A driverless sprayer has a recess in its nose for a camera, a radar and a stop button. The recess's side walls are 1.5 mm sheet. This part closes the rear and carries the three units.

Seen from the front, measure right and up from the recess's centre.
- The opening is 370 mm wide and 265 mm high inside, with corners cut off by 55 x 55 mm. The part is welded to the walls from behind.
- Camera, 0.5 kg: centred at (0, 62), two M5 screws 232 mm apart.
- Radar, 0.25 kg: centred at (70, -55), two M5 screws 112 mm apart.
- Stop button for a standard 22 mm hole: at (-60, -55).
- Camera and radar each have a lead of up to 12 mm leaving at the centre of the back.
- Camera and radar are changed from the front. The stop button goes in from the front too, but its fixing ring and contacts are put on from behind. Washed down daily; 60 a year.

The units are light, so this can be one flat blank of the same 1.5 mm sheet as the walls. In DC01 it is laser-cut with every hole in one go and needs no bend.

The outline follows the recess but stands 6 mm out on its four sides, and a little more at the cut corners: 382 x 277 mm. The walls take 1.5 mm of that, and the 4.5 mm left is a ledge for the weld on the outside, so the visible inside stays clean.

A thread cut in 1.5 mm sheet would soon strip, and a loose nut couldn't be held from the front. The four screw holes are therefore 7 mm, for M5 rivet nuts. Holes of 14 mm behind camera and radar let the leads through, and the stop button has its 22.3 mm hole. The units' own bodies cover the lead holes.

The part in CadQuery (millimetres):

```python
"""Well back."""

import cadquery as cq

SIDES = (1, -1)  # right, left
NUT_HOLE = {5: 7, 6: 9, 8: 11, 10: 13}  # sheet and tube take blind rivet nuts
SKIN = 1.5
WELL_HALF, WELL_Z, WELL_CORNER = 185, (882, 1147), 55
CAMERA, CAMERA_AT, RADAR, RADAR_AT = (250, 46), (0, 62), (130, 64), (70, -55)
STOPS = [(-60, -55)]


def ear_holes(place, size):
    """The two screws at the ends of a lamp, socket or sensor."""
    return [(place[0] + s * (size[0] / 2 - 9), place[1]) for s in SIDES]


back = (
    cq.Workplane("XY")
    .rect(2 * (WELL_HALF + 6), WELL_Z[1] - WELL_Z[0] + 2 * 6)
    .extrude(-SKIN)
    .edges("|Z")
    .chamfer(WELL_CORNER)
    .pushPoints(ear_holes(CAMERA_AT, CAMERA) + ear_holes(RADAR_AT, RADAR))
    .hole(NUT_HOLE[5])
    .pushPoints([CAMERA_AT, RADAR_AT])
    .hole(14)
    .pushPoints(STOPS)
    .hole(22.3)
)

result = back
```
